Please design the bend that joins a robot's elbow drive to its forearm, which stands at 90° to the drive's axis; 600 a year. Both axes meet at the origin.

The drive's flange seats on a face 60.5 mm from the forearm's axis. It has a Ø90 h6 pilot reaching 16.5 mm past that face, two Ø5.05 dowel holes opposite each other on Ø99, and twelve M4 threads about 30° apart that enter the pilot 4.1 mm past the face and lean 12°, so a driver tilts toward the forearm. Seen from the drive and counted counterclockwise from an index slot, the threads lie 1.3° short of 0°, 30°, 60°, 180°, 210° and 240°, and 1.3° beyond 90°, 120°, 150°, 270°, 300° and 330°. A second slot lies 15° clockwise of the first, and a dowel hole 45° counterclockwise.

The forearm is a Ø75 aluminium tube starting 69 mm from the drive's axis, bored to Ø70 for 25 mm. A 3 mm pin crosses it 12 mm from its end, on the side away from the drive.

Peak torque about the drive's axis is 204 N m, and a brake stop gives 277 N m. Wires with 8.6 × 3.8 mm plugs pass inside. The hall is dusty and splashed.

A hollow bend that shrinks from Ø115 to Ø75 would waste most of a billet, so it is cast in A356-T6 in a metal die with a core. Round sections swing through the corner with a 4.5 mm wall, which leaves ample room for the wires. Only the two joints are machined.

At the drive, a Ø108 ring holds the Ø90 bore, dowels and slanted screws. In line with the forearm, a driver leaning 12° would meet the tube about 80 mm out. The screw and dowel pattern is therefore turned by 15°, so the forearm stands between two screws. The index screw stays in the crook and uses the flange's second slot.

At the forearm, a spigot 24 mm long is bonded into the tube and drilled for the pin. At the brake stop's 277 N m, its 4 mm wall sees 22 MPa and the bond 277,000 / (π × 35² × 23) = 3.1 MPa. A Ø72 seat before it takes a rubber band.

The part in build123d (millimetres):

```python
"""Elbow."""

import math
from functools import cache
from types import SimpleNamespace
from build123d import *

FOREARM_SETBACK = 121.5
BOND = 0.03  # adhesive gap
DRIVE_FIT = 0.01  # cross pins and dowels
LEAD = 0.5  # lead-in chamfer
RUNNING_GAP = 1  # between a module and the link that it turns
MODULE = dict(
    name=("Large", "Small"),
    # housing
    r=(58.5, 38.5), waist_r=(57.7, 37.9), end=(60, 44), top=(78, 60),
    wave_low=(-56, -40), wave_high=(-31, -24),  # the step that runs round the barrel
    foot=(4.5, 0), band_seam=(0, 5),  # a large barrel ends in a raised rim; a small band has a seam
    rim=(43, 29), rim_slope=(16, 15),
    neck=(68.5, 47.5), neck_r=(57.5, 37.5), blend=(6, 4),
    # the socket in a neck, whose bore centres the next module's output flange and whose face carries the flange's shoulder
    ring=(11, 10), ring_r=(54, 35), socket_r=(45, 28), socket_floor=(-6, -6), throat_r=(42, 25.5), shoulder=(4.5, 3.5), shoulder_r=(53.5, 34.3),
    # its slanting screws, its two dowels, and the index screw
    joint_screw=((4, 16), (3, 12)), joint_screws=(12, 8), joint_slant=(12, 15), joint_z=(5, 4), joint_sink=(5.3, 4.3), joint_relief=(5, 3.5),
    joint_dowel=((5, 12), (3, 8)), joint_dowel_r=(49.5, 31.5), joint_dowels=((45, 225), (22.5, 202.5)), dowel_proud=(4, 3), index_screw=((3, 20), (3, 12)),
    # bores and pockets of the housing
    bore_r=(55, 35), bulkhead=(-21, -16.5), plate_seat=(20, 11), plate_dowel_at=(127, 71), stock=(1.5, 1.2),
    pocket_r=(46.5, 28.5), pocket_floor=(-5, -4), pockets=((90, 180, 270), (120, 240)), pocket_span=(60, 80), channel=(30, 26), neck_room_r=(50, 30),
    # hat-type strain wave reducer with crossed roller bearing, and the mean and peak torque that it allows
    gear_size=(25, 14), rated=(140, 14), peak=(204, 36), speed=(223, 237),
    brim=(3, 2.4), gear_back=(-25, -19.5), bearing_face=(-49, -36), gear_face=(-59, -43), race_r=(45, 28),
    spline_r=(42.5, 27), teeth_r=(31.3, 18), spline_pilot_r=(33.5, 19), cam=((-56, -48), (-40, -34)), cam_bore_r=(13, 7), cam_pilot_r=(15.5, 7.8),
    gear_circle_r=(51, 32), gear_screw=((4, 35), (3, 25)), gear_screws=(12, 8),
    out_circle_r=(38.5, 22), out_screw=((4, 25), (3, 20)), out_seat=(-67, -49), out_web=(-71, -53),
    cam_circle_r=(18.5, 10.2), cam_screw=((3, 12), (2, 10)), cam_screws=(6, 4), o_ring=((88, 1.5), (52, 1)), out_seal=((30, 37, 4), (16, 22, 3)),
    # frameless motor
    stator_r=(42.5, 25), rotor_r=(26, 15), air_gap=(0.6, 0.4), stack=((-13, 13), (-11.5, 4.5)), winding=(4.5, 4),
    watts=(880, 130), torque=(2.1, 0.31), amps=(15, 2.4),
    # motor shaft, its seal and bearings (number, bore, outside, width)
    shaft_bore_r=(12, 7), shaft_flange_r=(22, 12.5), shaft_flange=(10, 8), seal=((38, 48, 4), (22, 28, 4)),
    front_bearing=((6807, 35, 47, 7), (6704, 20, 27, 4)), front_z=(-24, -18.5), front_hub_r=(27.5, 16.3),
    snap_ring=((48.2, 2.3, 1.5), (27.6, 1.75, 1)),  # its groove's diameter, its width and thickness
    rear_bearing=((6806, 30, 42, 7), (6803, 17, 26, 5)), rear_z=(15, 6.5),
    # spring-applied brake
    brake_r=(36, 24), brake=((25, 41), (14, 27)), brake_torque=(2, 0.4), flats=(28.6, 16.2), hub=(8, 6),
    brake_circle_r=(32, 21.3), brake_screw=((3, 30), (2, 25)), lever_at=(180, 210), lever_r=(47, 31), lever_width=(8, 5),
    # encoders and cable tube
    code_ring_r=(23.5, 16), code_seat_r=(14, 8), set_screws=((165, 255), (135, 225)), heads=((90, 270), (120, 240)),
    tube_r=(11, 6.5), tube_bore_r=(10, 6), tube_bearing=((6705, 25, 32, 4), (6702, 15, 21, 4)), tube_hub_r=(25, 18), tube_circle_r=(21.5, 14.5),
    # the three wires in the tube (48 V, 0 V, bus), the circle that they lie on, the coil that gives them slack, and their tie in the next module
    wires=((2.4, 2.4, 2.4), (1.6, 1.6, 1.7)), lane_r=(4.2, 2.6), coil_r=(4.2, 2.2), tie_r=(50, 31.3), tie_at=(-9, -3),
    # drive board on its pillars
    pillar=(4, 3), pillar_af=(7, 5), board_z=(59, 45), board_r=(54.2, 34), cap_pillar=(11, 8),
    # cap
    cap_circle_r=(49, 30), cap_screws=((45, 135, 225, 315), (60, 180, 300)), cap_edge=(7, 3), cap_top=(3.6, 2.5),
    well_r=(4.75, 3.3), well=(4, 3), bead=(2, 1.8), bead_height=(6.5, 5.5), lap=(1.8, 1.5),
)
LARGE, SMALL = (SimpleNamespace(**{key: pair[k] for key, pair in MODULE.items()}) for k in (0, 1))
INDEX_Z = -4.2  # the index screw, behind a neck's shoulder
SINK = 0.3  # an index screw's head lies this far under its round face
FOREARM_R = 37.5
ELBOW_RISE, ELBOW_WALL = 64, 4.5
ELBOW_BAND, ELBOW_BAND_R, ELBOW_INDEX_R = 5, 36, 57.9
ELBOW_CLOCK = 15  # turns the elbow's joint screws and dowels from its index screw, so that a straight driver passes the forearm
SPIGOT_R, SPIGOT, SPIGOT_BORE_R = 35, 24, 31
CROSS_PIN, PIN_SIDE = (3, 6), 180  # clocks and secures a bonded tube, from the far side
LARGE.sockets = {"tube power": ("Power", 0, -26.5, 0), "tube bus": ("Bus", 60, -25.5, 3.6), "neck power": ("Power", 0, 31, -3), "neck bus": ("Bus", 0, 35, -16.5),
                 "motor": ("Phase", 0, 31, 14), "winding": ("Thermistor", 0, 38, 25), "brake": ("Brake", 0, 35, -25),
                 "motor encoder": ("Encoder", 90, 44, 0), "output encoder": ("Encoder", 270, 44, 0)}
CLEAR = {2: 2.4, 3: 3.4, 4: 4.5}
WASHER = {3: (6, 0.5), 4: (8, 0.5)}  # ISO 7092: outside, thickness
SUNK_HEAD = {3: (6.72, 2)}  # ISO 10642: head, key
UP, DOWN = (Align.CENTER, Align.CENTER, Align.MIN), (Align.CENTER, Align.CENTER, Align.MAX)


def evenly(count, first=0):
    return [first + k * 360 / count for k in range(count)]


def around(r, z, angles):
    """Places on a circle, with z up."""
    return [Rot(0, 0, a) * Pos(r, 0, z) for a in angles]


def radial(r, z, angles):
    """Places on a cylinder, with z outward."""
    return [place * Rot(0, 90, 0) for place in around(r, z, angles)]


def frame(origin, x, z):
    return Plane(origin, x_dir=x, z_dir=z).location


def standoff(s):
    """From a socket's shoulder to the middle of the module that it takes."""
    return s.ring + RUNNING_GAP + s.end


def ring_wall(s):
    """From the ring's outside to its bore, along a joint screw."""
    return (s.ring_r - s.socket_r) / math.cos(math.radians(s.joint_slant))


def joint_pairs(s):
    """Joint screws that stand at right angles to each other, and so share a setting of the angle plate"""
    spread = math.degrees(math.asin(math.tan(math.radians(s.joint_slant)) ** 2)) / 2
    return [(angle - spread, angle + 90 + spread) for angle in evenly(s.joint_screws) if angle % 180 < 90]


def joint_places(s, depth=0):
    """The joint screws point inward and toward the module, so that they draw its flange down on the ring's face and the ring onto its pilot."""
    return [place * Rot(0, s.joint_slant, 0) * Pos(0, 0, -depth) for pair in joint_pairs(s) for place in radial(s.ring_r, s.joint_z, pair)]


def joint_dowels(s, z=0):
    """On the face of a socket's ring, or so far over it."""
    return around(s.joint_dowel_r, s.ring + z, s.joint_dowels)


def dowel_bore(size):
    """The reamed hole that an ISO 2338 m6 dowel is pressed into."""
    return size[0] - 2 * DRIVE_FIT


def dowel_seat(s):
    return s.joint_dowel[1] - s.dowel_proud


ELBOW_SOCKET = frame((FOREARM_SETBACK - standoff(LARGE), 0, 0), (0, 0, 1), (1, 0, 0)) * Rot(0, 0, ELBOW_CLOCK)
FOREARM_FROM = ELBOW_RISE + ELBOW_BAND


def half_section(points):
    """The sketch of a round piece from (r, z) corners; a third number chamfers that corner, or rounds it if negative."""
    with BuildSketch(Plane.XZ) as section:
        Polygon(*[p[:2] for p in points], align=None)
        for r, z, size in (p for p in points if len(p) == 3):
            corner = section.vertices().sort_by_distance((r, z, 0))[0]
            chamfer(corner, size) if size > 0 else fillet(corner, -size)
    return section.sketch


def turned(points):
    with BuildPart() as piece:
        revolve(half_section(points), Axis.Z)
    return piece.part


def point_of(d):
    """The length of a drill's point."""
    return 0.3 * d


def before_reaming(d):
    """The stock drill that leaves about 0.1 a side."""
    return round(20 * (d - 0.2)) / 20


@cache
def reamed(d, depth):
    core, floor = before_reaming(d), depth + 0.5
    return turned([(0, 1), (d / 2, 1), (d / 2, -depth), (core / 2, -depth), (core / 2, -floor), (0, -floor - point_of(core))])


@cache
def countersunk(d, bore, depth):
    """The seat of an ISO 10642 head, over a hole of that bore."""
    mouth = SUNK_HEAD[d][0] / 2 + SINK
    return turned([(0, 2), (mouth + 1, 2), (mouth + 1, 1), (bore / 2, bore / 2 - mouth), (bore / 2, -depth), (0, -depth)])


def washer_seat(s):
    return WASHER[s.joint_screw[0]][0] + 0.3


def joint_seat(s):
    """A flat seat for the washer, over a clearance hole."""
    head, bore, depth = washer_seat(s) / 2, CLEAR[s.joint_screw[0]] / 2, ring_wall(s) + 1
    return turned([(0, 1.5), (head, 1.5), (head, -s.joint_sink), (bore, -s.joint_sink), (bore, -depth), (0, -depth)])


def cut(cutter, places):
    with Locations(*places):
        add(cutter, mode=Mode.SUBTRACT)


def through(d, depth, places):
    with Locations(*places):
        Cylinder(d / 2, depth, align=DOWN, mode=Mode.SUBTRACT)


def socket_outside(s):
    """The ring that the joint band covers, from the mouth of its bore to the neck's shoulder."""
    return [(s.socket_r, s.ring, LEAD), (s.ring_r, s.ring, LEAD), (s.ring_r, 0)]


def socket_inside(s):
    return [(s.throat_r, s.socket_floor), (s.socket_r, s.socket_floor)]


def socket_bore(s, throat):
    """The bore for the pilot, and so much of the throat."""
    deep = s.socket_floor - throat
    return turned([(0, deep), (s.throat_r, deep), *socket_inside(s), (s.socket_r, s.ring), (0, s.ring)])


def socket_holes(s, at, skin_r, index_at=0):
    """The ring of joint screws, the two dowels, and the index screw, which lets the flange in one way round only."""
    index = s.index_screw[0]
    cut(joint_seat(s), [at * p for p in joint_places(s)])
    cut(reamed(dowel_bore(s.joint_dowel), dowel_seat(s)), [at * p for p in joint_dowels(s)])
    cut(countersunk(index, index, skin_r - s.socket_r + 1), [at * p for p in radial(skin_r, INDEX_Z, [index_at])])


def elbow_body(wall=0, steps=6):
    """Round sections that swing through a right angle and shrink from the elbow joint to the forearm."""
    x0, r0 = ELBOW_SOCKET.position.X, LARGE.neck_r
    sections = []
    for k in range(steps + 1):
        turn = math.radians(90 * k / steps)
        crook = Vector(x0 - (x0 - FOREARM_R) * math.sin(turn), 0, ELBOW_RISE - (ELBOW_RISE - r0) * math.cos(turn))
        back = Vector(x0 - (x0 + FOREARM_R) * math.sin(turn), 0, ELBOW_RISE - (ELBOW_RISE + r0) * math.cos(turn))
        span = crook - back
        sections.append(Plane((crook + back) / 2, x_dir=span, z_dir=span.cross(Vector(0, 1, 0))) * Face(Wire.make_circle(span.length / 2 - wall)))
    with BuildPart() as body:
        loft(sections)
    return body.part


def elbow_spigot_section():
    seat = SPIGOT_R - BOND
    return [(SPIGOT_BORE_R, ELBOW_RISE), (ELBOW_BAND_R, ELBOW_RISE), (ELBOW_BAND_R, FOREARM_FROM), (seat, FOREARM_FROM), (seat, FOREARM_FROM + SPIGOT, LEAD), (SPIGOT_BORE_R, FOREARM_FROM + SPIGOT)]


@cache
def elbow_room():
    with BuildPart() as room:
        add(elbow_body(ELBOW_WALL))
        split(bisect_by=Plane(ELBOW_SOCKET).offset(LARGE.socket_floor - 4), keep=Keep.BOTTOM)
        split(bisect_by=Plane.XY.offset(ELBOW_RISE - 4), keep=Keep.BOTTOM)
        with Locations((0, 0, ELBOW_RISE - 8)):
            Cylinder(SPIGOT_BORE_R, 8, align=UP)
    return room.part


s = LARGE
with BuildPart() as piece:
    add(elbow_body())
    with Locations(ELBOW_SOCKET):
        add(turned(socket_outside(s) + [(s.throat_r, 0)]))
    cut(socket_bore(s, 5), [ELBOW_SOCKET])
    revolve(half_section(elbow_spigot_section()), Axis.Z)
    add(elbow_room(), mode=Mode.SUBTRACT)
    socket_holes(s, ELBOW_SOCKET, ELBOW_INDEX_R, -ELBOW_CLOCK)
    through(CROSS_PIN[0], 6, radial(SPIGOT_R + 1, FOREARM_FROM + SPIGOT / 2, [PIN_SIDE]))

result = piece.part
```
